One lever keeps a bale wagon's side door shut and must fall closed by its own weight. Datum: its pivot axis on the door's backing plate, with x toward the hinges.

- Pivot: a fixed 14 mm bush; the space between the backing plate and the bush's flange is 8.8 mm.
- A second, equal bush at x = 80 mm, level with the pivot, is there to end the swing.
- Keeper: a hook on the frame, open downward, from x = -87 to -95 mm. Its roof is 23 mm above the pivot's level and its tip 22 mm below. The lever's end must sit in it when shut and drop clear of it when opened.
- The backing plate ends at x = -63 mm.
- Load: 1.2 kN outward at the keeper. Hand force up to 20 N, with gloves.
- 150 a year.

Lifting the handle should drop the other end out of the hook. The lever therefore reaches 190 mm on the handle side and 115 mm on the keeper side, and the difference in weight closes it with about 0.3 N m.

It is 8 mm S235, laser-cut, folded once and zinc-plated, and leaves 0.8 mm of play under the bush's flange. The bar is 40 mm wide. The keeper loads it up to 32 mm beyond the backing plate: 1,200 x 32 / (40 x 8² / 6) = 90 MPa.

A curved slot of 80 mm radius runs over the second bush and allows 30°. The lever's end then passes below the hook's tip. The slot dips under the bar, so a lobe down to 60 mm keeps metal round it.

The last 60 mm of the handle is bent 22 mm outward, which makes room for gloved fingers.

The model, in OpenSCAD:

```openscad
// Latch lever.

$fn = 96;

BEND_R = 10;  // inside radius
LATCH_Y = 155;
LATCH_STOP_R = 80;
LATCH_SWING = 30;
LEVER_T = 8;
LEVER_W = 40;
LEVER_Y = [40, 345];
LEVER_LOBE = 60;
BUSH_D = 14;
BUSH_PLAY = 0.5;
eps = 0.01;

tongue = LEVER_Y[0] - LATCH_Y;
handle = LEVER_Y[1] - LATCH_Y;
half = LEVER_W / 2;

function arc(c, r, from, to, n) =
    [for (i = [0:n]) let (a = from + (to - from) * i / n) c + r * [cos(a), sin(a)]];

// The section of the folded sheet, in (x, y).
module folded() {
    rise = 22;
    bend = atan2(rise, 60);
    outer_r = BEND_R + LEVER_T;
    c = [handle - 60 - outer_r * tan(bend / 2), outer_r];
    polygon(concat(
        [[tongue, 0]],
        arc(c, outer_r, -90, bend - 90, 16),
        [[handle, rise], [handle, rise] + LEVER_T * [-sin(bend), cos(bend)]],
        arc(c, BEND_R, bend - 90, -90, 16),
        [[tongue, LEVER_T]]
    ));
}

// The lobe beside the lever, in (x, z).
module lobe() {
    left = LATCH_STOP_R - 45;
    right = LATCH_STOP_R + 22;
    low_left = LATCH_STOP_R - 28;
    low_right = LATCH_STOP_R + 16;
    r1 = 10;
    r2 = 14;
    depth = LEVER_LOBE - half;
    angle1 = atan2(depth, left - low_left);
    angle2 = 180 - atan2(depth, right - low_right);
    c1 = [low_left + r1 / tan(angle1 / 2), -LEVER_LOBE + r1];
    c2 = [low_right - r2 / tan(angle2 / 2), -LEVER_LOBE + r2];
    hull() {
        translate(c1) circle(r1);
        translate(c2) circle(r2);
        polygon([[left, -half], c1, c2, [right, -half]]);
    }
    // root inside the lever
    translate([left, -half]) square([right - left, half / 2]);
}

module swing_slot(d) {
    polygon(concat(
        arc([0, 0], LATCH_STOP_R + d / 2, -LATCH_SWING, 0, 30),
        arc([0, 0], LATCH_STOP_R - d / 2, 0, -LATCH_SWING, 30)
    ));
    for (a = [-LATCH_SWING, 0])
        rotate(a) translate([LATCH_STOP_R, 0]) circle(d = d);
}

difference() {
    union() {
        // the grip stands off the door
        linear_extrude(LEVER_W, center = true) folded();
        translate([0, LEVER_T, 0]) rotate([90, 0, 0])
            linear_extrude(LEVER_T) lobe();
    }
    // the second bush ends the swing in this slot
    translate([0, LEVER_T + eps, 0]) rotate([90, 0, 0])
        linear_extrude(LEVER_T + 2 * eps) {
            swing_slot(BUSH_D + BUSH_PLAY);
            circle(d = BUSH_D + BUSH_PLAY);
        }
}
```
